A racing quadcopter, built 1,000 times a year, needs a roof that closes its body and carries a strapped-on battery of 100 g, which presses with 6 N in hard flight, and an action camera mount that presses with 2.5 N. From the centre between the rotors, with y to the rear, it rests on M2 standoffs at (±12.25, -78), (±12.25, -49.5), (±12.25, 7) and (±9.25, 44.5), and the camera mount's two rear M2 screws come from above at (±7.1, -57.8) and end in it. A tilting lens needs the space ahead of y = -74.1 within 5 mm of the centreline, two 2.7 mm battery leads rise at the tail, a battery strap passes round the part between y = -44 and 2, and a 6 W transmitter lies below y = 10 to 40.

The roof is a flat piece with many openings, drilled and routed from 2 mm phenolic laminate. That also lets radio through to a receiver underneath.

It is 22.4 mm wide where the strap goes round and widens into lugs at the standoffs. Ten hexagons of 6.8 mm across flats lighten it and leave ribs of about 3 mm. The worst section lies across a pair of them: 6 N in the middle of the 56.5 mm between standoffs gives 85 N mm, and over (22.4 - 13.6) x 2²/6 mm³ that is 14 MPa.

At the nose the middle is set back to y = -74, so the lens can swing up in front of the edge. A notch at the tail lets the battery leads out, and a cross-shaped opening over the transmitter lets warm air rise. The mount's rear screws get 3.2 mm holes for press nuts, because the laminate is too thin to tap.

CAD program (CadQuery, mm):

```python
"""Top plate."""

import math

import cadquery as cq

PLATE = 2
M2_CLEAR = 2.2
NOSE_POST, FRONT_POST, MID_POST, TAIL_POST = (12.25, -78), (12.25, -49.5), (12.25, 7), (9.25, 44.5)
POSTS = [(side * x, y) for x, y in (NOSE_POST, FRONT_POST, MID_POST, TAIL_POST) for side in (1, -1)]
PRESS_NUT_HOLE = 3.2
NOSE = [(5, -74, 1.2), (10.4, -81.2, 1.5), (13.6, -81.2, 2), (15.3, -78.6, 2.5), (15.1, -74.6, 3), (11.2, -69.5, 4)]
TOP_OUTLINE = NOSE + [
    (11.2, -54.5, 2), (15.2, -51.5, 2.5), (15.2, -47.5, 2.5), (11.2, -44.5, 2),
    (11.2, 2, 2), (15.2, 5, 2.5), (15.2, 9, 2.5), (10.3, 12.3, 2),
    (10.3, 33, 8), (12.6, 40, 8), (12.4, 47.7, 3), (6.6, 47.7, 2.6), (5.2, 39.5, 6), (2.6, 35.8, 3),
]
HEX_FLATS, HEX_CORNER = 6.8, 0.8
HEX_FIRST, HEX_ROW, HEX_PAIR, HEX_ROWS = -34.3, 8.4, 4.9, 6
HEX_NOSE = -48.5
CROSS_Y, CROSS_LONG, CROSS_WIDE = 23.6, 5.3, 3.2  # the rear opening: four hexagons that run together
TOP_VENTS = [(0, HEX_NOSE)] + [(x, HEX_FIRST + row * HEX_ROW) for row in range(HEX_ROWS) for x in ((0,) if row % 2 else (-HEX_PAIR, HEX_PAIR))]
CROSS = [(0, CROSS_Y - CROSS_LONG), (-CROSS_WIDE, CROSS_Y), (CROSS_WIDE, CROSS_Y), (0, CROSS_Y + CROSS_LONG)]
MOUNT_SCREWS = [(side * 7.1, -57.8) for side in (1, -1)]  # the camera mount's rear screws, into press nuts set from below


def rounded(corners):
    """A flat outline through corners (x, y, radius)."""
    outline = cq.Sketch().polygon([corner[:2] for corner in corners + corners[:1]])
    for x, y, radius in corners:
        outline = outline.vertices(cq.selectors.NearestToPointSelector((x, y, 0))).fillet(radius).reset()
    return outline


def both_sides(half):
    return half + [(-x, y, r) for x, y, r in half[::-1]]


def hexagons(places):
    radius = HEX_FLATS / 2 / math.cos(math.radians(30))
    angles = [math.radians(30 + 60 * i) for i in range(6)]
    corners = [(radius * math.cos(a), radius * math.sin(a)) for a in angles]
    holes = cq.Sketch().push(places).polygon(corners + corners[:1]).reset().clean()
    return cq.Workplane("XY").placeSketch(holes).extrude(PLATE).edges("|Z").fillet(HEX_CORNER)


plate = (
    cq.Workplane("XY")
    .placeSketch(rounded(both_sides(TOP_OUTLINE)))
    .extrude(PLATE)
    .cut(hexagons(TOP_VENTS))  # the cutter rounds the hexagons' corners
    .cut(hexagons(CROSS))
    .faces(">Z")
    .workplane(origin=(0, 0, PLATE))
    .pushPoints(POSTS)
    .hole(M2_CLEAR)
    .pushPoints(MOUNT_SCREWS)
    .hole(PRESS_NUT_HOLE)
)

result = plate
```
